On top of a welding robot's turret a cable duct opens upward, so that fitters can reach the harness. The opening is 94 × 90 mm with 10 mm corners, in a milled face on a duct 128 × 118 mm outside. Four M6 threads, 11 mm deep, lie on 102 × 98 mm about the same centre. Close the opening against spatter and grinding dust. The closure carries no load but its own weight as the turret swings, and it comes off for service. Yearly need: 600.

Nothing loads this closure, so a flat plate is enough. It measures 120 × 114 mm, which laps the opening by 13 mm on two sides and 12 mm on the others and stays inside the duct's outline, so no edge stands out to catch a sleeve or a cable. The four 6.6 mm holes leave at least 4.7 mm of metal to the edge. The corners are rounded to 5 mm. I use 2 mm DC01 sheet. Laser cutting needs no tool for a shape this simple at 600 a year; tumbling takes off the burrs, and powder coating protects the steel from the fume.

The part in CadQuery (millimetres):

```python
"""Duct cover."""

import cadquery as cq

CLEAR = {3: 3.4, 4: 4.5, 5: 5.5, 6: 6.6, 8: 9, 10: 11, 12: 13.5, 16: 18}
SHEET = 2
DUCT_X, DUCT_Y = (-206, -78), (-66, 52)

DUCT_SIZE = (DUCT_X[1] - DUCT_X[0] - 8, DUCT_Y[1] - DUCT_Y[0] - 4)

thick = SHEET

result = (
    cq.Workplane("XY")
    .rect(*DUCT_SIZE)
    .extrude(thick)
    .edges("|Z")
    .fillet(5)
    .faces(">Z")
    .workplane(origin=(0, 0, thick))
    .rarray(DUCT_SIZE[0] - 18, DUCT_SIZE[1] - 16, 2, 2)
    .hole(CLEAR[6])
)
```
